The steered wheel of an outdoor camera dolly needs a fork, 360 a year. Heights are from the axle. The wheel is 210 mm across, its tyre 54 mm wide and its hub 69 mm; it goes in from below on fixed 25 mm stubs, 73.9 mm over their ends, each with three M4 threads on a 17 mm circle. The fork ends at 125.5 mm, under a 71 mm round head. There it takes a spindle flange of 44 × 5 mm with four M4 threads on a 34 mm circle, and centres an encoder ring of 64 × 52 × 1.1 mm. A 1.8 mm O-ring round that ring seals the fork against the head, which stands 0.5 mm above it. One arm holds a 36 × 72 mm motor board behind a 1 mm panel, with leads to spindle and axle. The wheel carries 105 N, with 53 N sideways at the ground and 7 N m of drive torque; allow three times that for shocks.

An arch round a 210 mm wheel is mostly air, so I cast it in A356 in sand, have it heat-treated to T6 and machine only the seats, pockets and cable ways. The mould parts across the middle, and the arch widens by 0.025 mm per mm both ways. The arms' outer faces are drawn without draft; on the pattern they must lean by as much, which adds 0.5 mm at the parting line, so that it lifts out.

The arms stand 72.6 mm apart and are 14.9 mm thick. A pocket in each leaves a 5.7 mm web, 3.7 mm under the board's plugs, between stiff edges; one houses the board and uses the web as its heat sink. If one arm took the whole side load, 53 N × 205 mm = 10.9 N m, a plain 54 × 5.7 mm web would see 37 MPa, or 112 MPa in a shock. A356 yields at about 165 MPa in T6, but at only about 85 MPa as cast, so the heat treatment is a must.

The stubs slide up to ledges that set the axle's height, and countersunk screws from the pockets clamp them. A groove under the axle is open below, so the wheel leaves with its leads. The arch's top is at 112 mm, 7 mm over the tyre. On the crown a turned spigot centres the encoder ring, and a sloping 6 mm duct takes the leads down.

The part in build123d (millimetres):

```python
"""Fork."""

import math
from functools import cache
from build123d import *

LEAD = 0.4  # lead-in chamfer of seats and shaft ends
SLIP = 0.05
CLEAR = {2.5: 2.9, 3: 3.4, 4: 4.5, 5: 5.5, 6: 6.6}  # clearance holes, ISO 273
SINK = 2.24  # countersink of ISO 10642, in screw diameters
BEARINGS = {  # bore, outside, width, outside of the inner ring
    686: (6, 13, 5, 8.2), 688: (8, 16, 5, 10.6), 6800: (10, 19, 5, 12.9), 6801: (12, 21, 5, 14.9), 6805: (25, 37, 7, 28.8),
    71805: (25, 37, 7, 28.8)}
ENCODER_R = (26, 32)
SPIGOT_LEAD = 0.3
SEAL_SEAT = (68.2, 1.1)
SPINDLE_FLANGE, SPINDLE_Z, FORK_PCD = 44, (-5.5, -0.5), 34
FORK_ROWS = ((78, 27, 51.2, 7), (88, 27.4, 51.2, 8), (98, 28.8, 51.1, 11), (107, 31, 50.4, 17),
             (115, 33.2, 46.8, 25), (121, 34.7, 41.4, 31.5), (125.5, 35.3, 35.7, 34.6))  # z, half length, half width, corner
FORK_GAP, FORK_SEAT, ARCH_TOP, ARCH_R, ARCH_FLARE = 36.3, 37, 112, 24, 23
ARCH_SEAM = 0.6  # a fine step runs round the arch where its flare begins
LEDGE_Y = 35.5
SEAT_R = 16
PANEL_R = 21
PANEL_TOP = 86
PANEL_Y = 50
POCKET_R, POCKET_Y, WHEEL_BOARD_Z = 19, 42, 50
WHEEL_BOARD_HOLES = ((-14, 32), (14.4, -12))
LEG_RELIEFS, RELIEF_SIZE, RELIEF_DEPTH = ((0, 26), (0, -26)), (16, 15), 2  # room under the motor board for its plugs' legs
LEAD_R = 9.6
LEAD_W = 6.4
DROPOUT_W = 16
DROPOUT_Y = 44
AXLE_PCD, CROWN_SEAT, CROWN_GROOVE = 17, 115, 115.5
FORK_DUCT = ((0, -17, 124.5), (0, -44, 101))


def polar(r, angle, about=(0, 0)):
    return (about[0] + r * math.cos(math.radians(angle)), about[1] + r * math.sin(math.radians(angle)))


def ring_of(pcd, count, start=0, about=(0, 0)):
    return [polar(pcd / 2, start + 360 * k / count, about) for k in range(count)]


def side(y=0):
    """An upright plane square to the axle; its sketch is drawn in x and z, and it faces -y."""
    return Plane((0, y, 0), x_dir=(1, 0, 0), z_dir=(0, -1, 0))


def on_side(points, y):
    return [(x, y, z) for x, z in points]


def on_level(points, z):
    return [(x, y, z) for x, y in points]


def contour(*circles, plane=Plane.XY):
    """The outline that a string takes round circles (x, y, r), anticlockwise: r < 0 is hollow, r = 0 a corner."""
    ways = [math.atan2(b[1] - a[1], b[0] - a[0]) + math.asin((a[2] - b[2]) / math.dist(a[:2], b[:2]))
            for a, b in zip(circles, (*circles[1:], circles[0]))]
    touch = lambda c, way: (c[0] + c[2] * math.sin(way), c[1] - c[2] * math.cos(way))
    with BuildSketch(plane) as sketch:
        with BuildLine():
            for k, c in enumerate(circles):
                if c[2]:
                    sense = math.copysign(1, c[2])
                    turn = sense * (sense * (ways[k] - ways[k - 1]) % math.tau)
                    ThreePointArc(touch(c, ways[k - 1]), touch(c, ways[k - 1] + turn / 2), touch(c, ways[k]))
                Line(touch(c, ways[k]), touch(circles[(k + 1) % len(circles)], ways[k]))
        make_face()
    return sketch.sketch


def polygon(*points, plane=Plane.XY):
    with BuildSketch(plane) as sketch:
        with BuildLine():
            Polyline(*points, close=True)
        make_face()
    return sketch.sketch


def half_section(*points):
    """(radius, z) corners of a piece that is turned about z."""
    return polygon(*points, plane=Plane.XZ)


def rounded(w, h, r, plane=Plane.XY, at=((0, 0),)):
    with BuildSketch(plane) as sketch:
        with Locations(*at):
            RectangleRounded(w, h, r) if r else Rectangle(w, h)
    return sketch.sketch


def discs(d, plane=Plane.XY, at=((0, 0),), bore=0):
    with BuildSketch(plane) as sketch:
        with Locations(*at):
            Circle(d / 2)
            if bore:
                Circle(bore / 2, mode=Mode.SUBTRACT)
    return sketch.sketch


def holes(points, toward, d, depth, counterbore=None, sink=0, lead=0):
    """Holes from points on a face, with a counterbore (d, depth), a countersink's diameter or a lead-in."""
    mouth = max(sink, d + 2 * lead)
    if counterbore:
        top = [(counterbore[0] / 2, 0), (counterbore[0] / 2, counterbore[1]), (d / 2, counterbore[1])]
    else:
        top = [(mouth / 2, 0), (d / 2, (mouth - d) / 2)] if mouth > d else [(d / 2, 0)]
    cutter = Solid.revolve(half_section((0, 0), *top, (d / 2, depth), (0, depth)).face(), 360, Axis.Z)
    add([cutter.moved(Location(Plane(p, z_dir=toward))) for p in points], mode=Mode.SUBTRACT)


def between(sketch, y0, y1, mode=Mode.ADD):
    """Extrudes a sketch that lies on side() from y0 to y1."""
    extrude(sketch.moved(Pos(0, y0, 0)), amount=abs(y1 - y0), dir=(0, math.copysign(1, y1 - y0), 0), mode=mode)


def rise(sketch, z0, z1, mode=Mode.ADD):
    """Extrudes a level sketch from z0 to z1."""
    extrude(sketch.moved(Pos(0, 0, z0)), amount=abs(z1 - z0), dir=(0, 0, math.copysign(1, z1 - z0)), mode=mode)


AXLE_SCREWS = ring_of(AXLE_PCD, 3, 90)
STUB_R = BEARINGS[6805][0] / 2
FORK_TOP = FORK_ROWS[-1][0]


def fork_section(z, a, b, r, ridge):
    """A rounded oblong whose short sides rise to the parting line by ridge."""
    return contour((a - r, r - b, r), (a - r, b - r, r), (0, b + ridge, 0), (r - a, b - r, r), (r - a, r - b, r), (0, -b - ridge, 0), plane=Plane.XY.offset(z)) \
        if ridge else rounded(2 * a, 2 * b, r, Plane.XY.offset(z))


def arch_section(x, step=0):
    """The opening for the wheel: drafted from the middle, and flared toward both mouths."""
    flare, more = max(0, abs(x) - ARCH_FLARE), 0.025 * abs(x) + step
    half, top, r = FORK_GAP + more + 0.9 * flare, ARCH_TOP + more + 0.45 * flare, ARCH_R + step + 0.7 * flare
    return contour((-half, -40, 0), (half, -40, 0), (half - r, top - r, r), (r - half, top - r, r), plane=Plane.YZ.offset(x))


def fork_body(draft=0.0):
    """The fork's cast shape, still without the pads for the ledges and the machining allowance; draft is what the pattern's outer faces lean by."""
    rows = [(z, a, b, r, draft * (a - r)) for z, a, b, r in FORK_ROWS]
    with BuildPart() as fork:
        loft([fork_section(*row) for row in rows])
        arm = fork_section(0, *rows[0][1:])
        extrude(arm, amount=rows[0][0], dir=(0, 0, 1))
        revolve(arm & rounded(40, 120, 0, at=[(20, 0)]), Axis.Y, 180)
        loft([arch_section(x) for x in (-ARCH_FLARE, 0, ARCH_FLARE)], ruled=True, mode=Mode.SUBTRACT)
        for way in (1, -1):
            loft([arch_section(way * ARCH_FLARE, ARCH_SEAM), arch_section(way * 40)], ruled=True, mode=Mode.SUBTRACT)
    return fork.part


def panel_outline(r, plane=Plane.XY):
    return contour((0, 0, r), (0, PANEL_TOP, r), plane=plane)


@cache
def make_fork():
    duct, spigot, floor = Vector(FORK_DUCT[1]) - Vector(FORK_DUCT[0]), ENCODER_R[0] - SLIP / 2, FORK_TOP - SEAL_SEAT[1]
    with BuildPart() as fork:
        add(fork_body())
        for way in (1, -1):
            between(discs(2 * SEAT_R, side()), way * LEDGE_Y, way * POCKET_Y)
            between(panel_outline(PANEL_R + 0.2, side()), way * PANEL_Y, way * 55, Mode.SUBTRACT)
            between(panel_outline(POCKET_R, side()), way * POCKET_Y, way * 55, Mode.SUBTRACT)
            holes(on_side(AXLE_SCREWS, way * POCKET_Y), (0, -way, 0), CLEAR[4], 8, sink=4 * SINK)
        rise(rounded(2 * SEAT_R + 12, 2 * FORK_SEAT, 8.2), -2 * SEAT_R, STUB_R, Mode.SUBTRACT)
        for width, top in ((DROPOUT_W, -STUB_R), (LEAD_W, LEAD_W / 2 - LEAD_R - 0.4)):
            rise(rounded(width, 20, 3.1, at=[(0, 10 - DROPOUT_Y)]), -2 * SEAT_R, top, Mode.SUBTRACT)
        on_board = lambda points: [(x, WHEEL_BOARD_Z + z) for x, z in points]
        holes(on_side(on_board(WHEEL_BOARD_HOLES), -POCKET_Y), (0, 1, 0), 2.5, 8)
        between(rounded(*RELIEF_SIZE, 3.2, side(), on_board(LEG_RELIEFS)), -POCKET_Y, RELIEF_DEPTH - POCKET_Y, Mode.SUBTRACT)
        revolve(half_section((spigot, floor), (SEAL_SEAT[0] / 2, floor), (SEAL_SEAT[0] / 2, FORK_TOP), (spigot - SPIGOT_LEAD, FORK_TOP), (spigot, FORK_TOP - SPIGOT_LEAD)),
                Axis.Z, mode=Mode.SUBTRACT)
        holes([(0, 0, FORK_TOP)], (0, 0, -1), SPINDLE_FLANGE, SPINDLE_Z[1] - SPINDLE_Z[0], lead=LEAD)
        rise(contour((0, 0, 3.3), (0, -21, 3.3)), CROWN_GROOVE, FORK_TOP, Mode.SUBTRACT)
        holes([Vector(FORK_DUCT[0]) - duct * 0.1], duct, 6, duct.length * 1.15)
        holes(on_level(ring_of(FORK_PCD, 4, 45), CROWN_SEAT - 8), (0, 0, 1), CLEAR[4], 20, (12, 8))
    return fork.part


result = make_fork()
```
